A small motor, 25 mm across and 24 mm long, hangs from a flat plate beside a robot's forearm and needs a cover that lets out 1.9 W and goes on before the motor, which then slides in with its plate. From the plate and the motor's axis (y away from the forearm, z up), the motor's socket sits on a stalk that rises through the top, at y -2.3 to 2.7 and 11.5 to 17.5 mm from the plate; 2.2 mm thread-forming screws come through the plate at (-11.9, 11.6) and (-12.5, -12.4). The forearm's housing is a 12.4 mm radius cylinder about (-28.5, 0), another cap below is hollowed to 15 mm radius about the motor's axis and begins 5.2 mm from the plate near the lower screw, and 3,000 covers are made a year.

The motor goes in last with its socket already standing up, so the cover's top needs a notch that is open at the rim. It is 7.8 mm wide and ends 18 mm from the plate, just past the stalk.

Round the motor I draw a cup of 14.7 mm radius, which stays 0.3 mm inside the hollow of the cap below. It is 27 mm deep, with 1.5 mm of air behind the motor. ABS moulded in two plates suits this shape, with the walls drafted toward the closed end.

Both screws lie outside that circle. On the forearm side the outline is squared off, 0.6 mm from the housing, and a column in its upper corner takes one screw. The other has an ear outside the cup, only 5 mm deep because the neighbouring cap begins at 5.2 mm. Six slots, 1 mm wide, in the end wall let some warm air out. With 33 mm² between them and a draught of about 0.1 m/s, 40 K warmer than the room, that is only 0.15 W. The rest of the 1.9 W goes through the cup's wall and the plate, and how hot the motor then runs is still to be measured.

Beyond its 7 mm screw hole a solid column would be over 5 mm thick against walls of 1.4 mm, and the corner would show sink marks. So a tapered hole 3 mm across runs down the middle of the column, from the closed end to 9 mm from the plate. It leaves 1.2 to 1.6 mm of plastic on each side, thinning to 0.3 mm at its mouth, where the closed end is bevelled, and 2 mm between its floor and the screw hole. Beside the screw hole the corner is still up to 3.5 mm thick, and a fainter mark may show there.

CAD program (CadQuery, mm):

```python
"""Roll motor cover. The plate's face is at x = -22, with x toward the closed end; the motor's axis is at y = 28.5, z = 20."""

import math
import cadquery as cq

TUBE_Z = 20  # forearm line above the elbow axis
DRAFT = 1
PILOT = {1.7: 1.3, 2.2: 1.7, 2.9: 2.3}  # cored holes for thread-forming screws


def lean(depth, draft=DRAFT):
    """How far a drafted wall moves over that depth."""
    return abs(depth) * math.tan(math.radians(draft))


def looped(x, circles, inset=0):
    """An outline drawn anticlockwise round circles (y, z, r), on the plane at x."""
    ways, arcs = [], []
    for (u0, v0, r0), (u1, v1, r1) in zip(circles, circles[1:] + circles[:1]):
        ways.append(math.atan2(v1 - v0, u1 - u0) - math.asin((r1 - r0) / math.hypot(u1 - u0, v1 - v0)))
    for (u, v, r), come, go in zip(circles, ways[-1:] + ways[:-1], ways):
        middle = come + (go - come) % math.tau / 2
        arcs.append([(u + (r - inset) * math.sin(way), v - (r - inset) * math.cos(way)) for way in (come, middle, go)])
    outline = cq.Workplane("YZ", origin=(x, 0, 0)).moveTo(*arcs[-1][2])
    for start, middle, end in arcs:
        outline = outline.lineTo(*start).threePointArc(middle, end)
    return outline.close()


SLEEVE_X0 = -22


def belt_centres(teeth, big, small):
    """Distance between two pulleys under an endless belt of 2 mm pitch."""
    r1, r2, c = big / math.pi, small / math.pi, 30
    for _ in range(20):
        a = math.asin((r1 - r2) / c)
        c = (2 * teeth - r1 * (math.pi + 2 * a) - r2 * (math.pi - 2 * a)) / (2 * math.cos(a))
    return c


ROLL_BELT = (53, 32, 16)  # teeth of belt, tube pulley and motor pulley
ROLL_MOTOR = (belt_centres(*ROLL_BELT), TUBE_Z)
ROLL_LEAD_X = -7.5
POD_R, POD_X, POD_WALL = 14.7, 5, 1.5
POD = [(*ROLL_MOTOR, POD_R), (15.2, 33.2, 2.2), (15.2, 18, 2.2)]
POD_SCREWS = [(16.6, 31.6), (16, 7.6)]

# drafted shell with a bevelled closed end
wall = POD_X - 1 - SLEEVE_X0
pod = looped(SLEEVE_X0, POD).extrude(wall, taper=math.degrees(math.atan(0.3 / wall)))
pod = pod.union(looped(POD_X - 1, POD, 0.3).extrude(1, taper=math.degrees(math.atan(0.9))))

# screw lug
pod = pod.union(looped(SLEEVE_X0, [(*POD_SCREWS[1], 2.4), (19.6, 11.2, 3)]).extrude(5, taper=DRAFT))

# room for the motor
pod = pod.cut(looped(SLEEVE_X0 - 1, POD, POD_WALL - 0.1).extrude(POD_X - POD_WALL - SLEEVE_X0 + 1, taper=0.6))

# screw column, drawn at its wide end; local coordinates are (z, y)
column = POD_X - 1.4 - SLEEVE_X0
grow = lean(column, 0.6)
y0, y1 = 14 - grow, 18.5 + grow
z0, z1 = 29.7 - grow, 34.3 + grow
r0, r1 = 1.9 + grow, 1.4 + grow
pod = pod.union(
    cq.Workplane("ZY", origin=(POD_X - 1.4, 0, 0))
    .moveTo(z0, y0)
    .lineTo(z0, y1 - r0)
    .tangentArcPoint((z0 + r0, y1), relative=False)
    .lineTo(z1, y1)
    .lineTo(z1, y0 + r1)
    .tangentArcPoint((z1 - r1, y0), relative=False)
    .close()
    .extrude(column, taper=0.6)
)

# cored holes for the screws
for y, z in POD_SCREWS:
    pod = pod.cut(
        cq.Workplane("YZ", origin=(SLEEVE_X0, y, z)).circle((PILOT[2.2] + 0.05) / 2).extrude(7, taper=0.6)
    )

# cores the column from the closed end, against sink marks
pod = pod.cut(
    cq.Workplane("ZY", origin=(POD_X, 16, 32.4)).circle(1.5).extrude(POD_X - SLEEVE_X0 - 9, taper=0.6)
)

# slots in the closed end
pod = pod.cut(
    cq.Workplane("YZ", origin=(POD_X - 3, *ROLL_MOTOR))
    .polarArray((7 + 12.5) / 2, -135, 225, 6)
    .rect(12.5 - 7, 1)
    .extrude(4)
)

# notch for the motor's socket
pod = pod.cut(
    cq.Workplane("YZ", origin=(SLEEVE_X0 - 1, ROLL_MOTOR[0], 35))
    .rect(2 * 3.9, 10)
    .extrude(ROLL_LEAD_X + 3.5 - SLEEVE_X0 + 1, taper=DRAFT)
)

result = pod
```
